Each axle of a push toy needs a gear that ties it to the drive and also keeps the axle in place sideways.
- The axle is 2 mm steel wire with a knurled seat, 2.4 mm across and 5 mm long, chamfered by 0.2 mm at both ends. The gear goes on over the wire's end.
- It meshes with an idler of module 0.8, 17 teeth, shifted by 0.1, with a 20° pressure angle, 12.62 mm away and 5 mm wide.
- The case has a stop on each side, 9.9 mm apart. The idler and the seat both start 0.2 mm from the first stop.
- The case wall is 6.85 mm from the axis.
- Torque: 0.1 N m either way, with a child pressing.
- Quantity: 400,000 a year.

The case wall and the idler's distance lead to 14 teeth, shifted by 0.2, with a tip diameter of 13 mm, which leaves 0.35 mm to the wall. At 0.1 N m each tooth carries 17.9 N, an easy load for acetal 5 mm wide.

The bore is 2.33 mm over most of the seat and grips it by 0.07 mm, with the knurl to carry the torque. Near the seat's far end it narrows to 2.15 mm through a small cone. That part slides freely over the wire, then stops on the seat's chamfer, so the press needs no gauge to place the gear.

Beyond the teeth I add a 3.9 mm spacer, for a total length of 9.5 mm. It fills the room to the second stop but for 0.4 mm of float, and saves a loose washer. Pockets in both faces leave a 2 mm web between the hub and a 1.3 mm rim, so that the moulding cools evenly.

The model, in FreeCAD:

```python
"""Axle gear. Its bore passes freely over the axle's end, grips the larger seat, and stops on it with a step.

z runs along the axle from the gear's toothed end, 0.2 mm from the case's first stop, toward the second. ROW_Y, ROW_END, CENTRE_Y and COMPOUND_Y are places across the toy, from its middle.
"""

from math import acos, cos, pi, radians, sin, tan
import FreeCAD as App
import Part
from FreeCAD import Vector

DRAFT = 0.7
AXLE_D = 2
AXLE_GEAR = (0.8, 14, 0.2, 13)
PRESSURE_ANGLE, TOOTH_THINNING, ROOT_CLEARANCE, ROOT_ROUND = 20, 0.06, 0.25, 0.3
ROW_Y = -4.85
ROW_FACE = 5
WHEEL_FACE = 1.8
GEAR_GAP = 0.45
ROW_END = ROW_Y + ROW_FACE
CENTRE_Y = ROW_END + GEAR_GAP + WHEEL_FACE  # this and the next are the left faces of two wheels further up the drive; the spacer ends level with the second
COMPOUND_Y = CENTRE_Y + GEAR_GAP + WHEEL_FACE
GEAR_CORNER = 0.4
AXLE_RUNS = 2.15
GEAR_TIGHT = 2.33
AXLE_GEAR_HUB_D, AXLE_GEAR_RIM, AXLE_GEAR_WEB, SPACER_D = 4.8, 1.3, 2, 3.9


def slope(angle):
    return tan(radians(angle))


def peg(d, z0, z1, angle=DRAFT):
    """A round boss or core pin of diameter d at z0, which narrows on its way to z1."""
    height = abs(z1 - z0)
    return Part.makeCone(d / 2, d / 2 - height * slope(angle), height, Vector(0, 0, z0), Vector(0, 0, z1 - z0))


def bore(d, z0, z1):
    return Part.makeCylinder(d / 2, z1 - z0, Vector(0, 0, z0))


def lead_in(d, z, way, size=0.3):
    """The chamfer at the mouth of a hole that runs from z that way."""
    return peg(d + 2 * size, z, z + way * (size + 0.05), 45)


def root_radius(gear):
    module, teeth, shift, _ = gear
    return module * (teeth / 2 + shift - 1) - ROOT_CLEARANCE


def spline(points):
    curve = Part.BSplineCurve()
    curve.interpolate(points)
    return curve.toShape()


def toothed(gear):
    """The face of an involute spur gear with fully rounded roots, and a tooth on its x axis."""
    module, teeth, shift, tip_d = gear
    pitch, alpha = module * teeth / 2, radians(PRESSURE_ANGLE)
    base, root = pitch * cos(alpha), root_radius(gear)
    foot = root + ROOT_ROUND * module
    involute = lambda r: tan(acos(base / r)) - acos(base / r)
    half = lambda r: (module * (pi / 2 + 2 * shift * tan(alpha)) - TOOTH_THINNING) / (2 * pitch) + involute(pitch) - involute(max(r, base))
    radii = [foot + (tip_d / 2 - foot) * k / 5 for k in range(6)]
    edges = []
    for k in range(teeth):
        turn = 2 * pi * k / teeth
        at = lambda r, angle: Vector(r * cos(angle + turn), r * sin(angle + turn), 0)
        rising, falling = [at(r, -half(r)) for r in radii], [at(r, half(r)) for r in reversed(radii)]
        gap = [falling[-1], at(root, pi / teeth), at(foot, 2 * pi / teeth - half(foot))]
        edges += [spline(rising), Part.LineSegment(rising[-1], falling[0]).toShape(), spline(falling), Part.Arc(*gap).toShape()]
    return Part.Face(Part.Wire(edges))


def gear_wheel(gear, face, hub_d, rim, web):
    inner, outer = hub_d / 2, root_radius(gear) - rim
    wheel = toothed(gear).extrude(Vector(0, 0, face))
    height = face - web
    for z in (0, face):
        base = Vector(0, 0, z - height / 2)
        ring = Part.makeCylinder(outer, height, base).cut(Part.makeCylinder(inner, height, base))
        rims = [e for e in ring.Edges if isinstance(e.Curve, Part.Circle)]
        wheel = wheel.cut(ring.makeFillet(GEAR_CORNER, rims))
    return wheel


SEAT_TOP = ROW_FACE - (AXLE_RUNS - AXLE_D) / 2

step, length = (GEAR_TIGHT - AXLE_RUNS) / 2, COMPOUND_Y - ROW_Y
part = gear_wheel(AXLE_GEAR, ROW_FACE, AXLE_GEAR_HUB_D, AXLE_GEAR_RIM, AXLE_GEAR_WEB)
part = part.fuse(peg(SPACER_D, length, ROW_FACE - 0.1, angle=-DRAFT)).removeSplitter()
part = part.cut([bore(GEAR_TIGHT, 0, SEAT_TOP - step), peg(GEAR_TIGHT, SEAT_TOP - step, SEAT_TOP, angle=45), bore(AXLE_RUNS, 0, length), lead_in(GEAR_TIGHT, 0, 1)])

result = part.removeSplitter()
Part.show(result)
```
